The job is a side wall for a robot's turning head, a box open to the front. Use as datum the wall's mid height and the line of its two M3 screws. Floor and roof are 3 mm plates centred at heights ±25.5, ending in front at 23.8 mm; each brings two 8 mm tabs at depths ±14 and a captive nut at depth 0. A 3 mm back wall is centred at depth 25.5 to the rear, with 8 mm tabs at heights ±14. As the head turns, its corners pass over the body's fixed walls, whose tops are at height −34. A leaning hand puts 25 N on each wall by way of the roof. Left and right should be the same piece, 3,000 a year, and children grip it by the edges.

The slots settle the outline. Each is 8.25 × 3.25 mm for an 8 × 3 mm tab, and I keep 2.9 mm of wood outside it at the top, bottom and rear. That makes the wall 60 mm high and 54 mm deep. Its lower edge is at height −30, so it passes 4 mm above the fixed walls.

In front it ends just ahead of floor and roof, so a hand meets the wall's edge and not the plates' corners. All four corners are rounded to 2 mm.

Two 3.4 mm holes take the screws that draw floor and roof against the wall. The back wall is held by its tabs alone. The wall is flat and cut right through, so the same piece serves the other side. It is laser-cut from 3 mm birch plywood; 25 N in the plane of such a sheet is a small load.

The model, in build123d:

```python
"""Head side: +x to the rear, +y up. The origin is the middle of the outline, so the line of the two screws is at x = -3."""

from build123d import *

PLY = 3  # birch plywood
PLAY = 0.25  # a slot is this much larger than its tab: it takes a sheet 8% thick
RIM = 3  # walls stand this far past the plates that they hold
CORNER = 2  # corners that hands meet
TAB = 8  # tabs of plates and head back
BOLT_HOLE = 3.4  # clearance for M3
HEAD_H = 60
HEAD_D = 54
HOOD_D = HEAD_D - RIM - PLY  # floor and roof end at the back wall
HOOD_Z = HEAD_H / 2 - RIM - PLY / 2  # floor and roof, from the middle
HEAD_TAB_PITCH = 28


def slots(places, width, rotation=0):
    """Slots for the tabs of floor, roof and back wall, lying along x unless rotated."""
    with places:
        Rectangle(width + PLAY, PLY + PLAY, rotation=rotation, mode=Mode.SUBTRACT)


def holes(places, d):
    with places:
        Circle(d / 2, mode=Mode.SUBTRACT)


with BuildPart() as side:
    with BuildSketch():
        RectangleRounded(HEAD_D, HEAD_H, CORNER)
        with Locations(((HOOD_D - HEAD_D) / 2, 0)):
            slots(GridLocations(HEAD_TAB_PITCH, 2 * HOOD_Z, 2, 2), TAB)
            holes(GridLocations(0, 2 * HOOD_Z, 1, 2), BOLT_HOLE)
        with Locations((HEAD_D / 2 - RIM - PLY / 2, 0)):
            slots(GridLocations(0, HEAD_TAB_PITCH, 1, 2), TAB, rotation=90)
    extrude(amount=PLY)

result = side.part
```
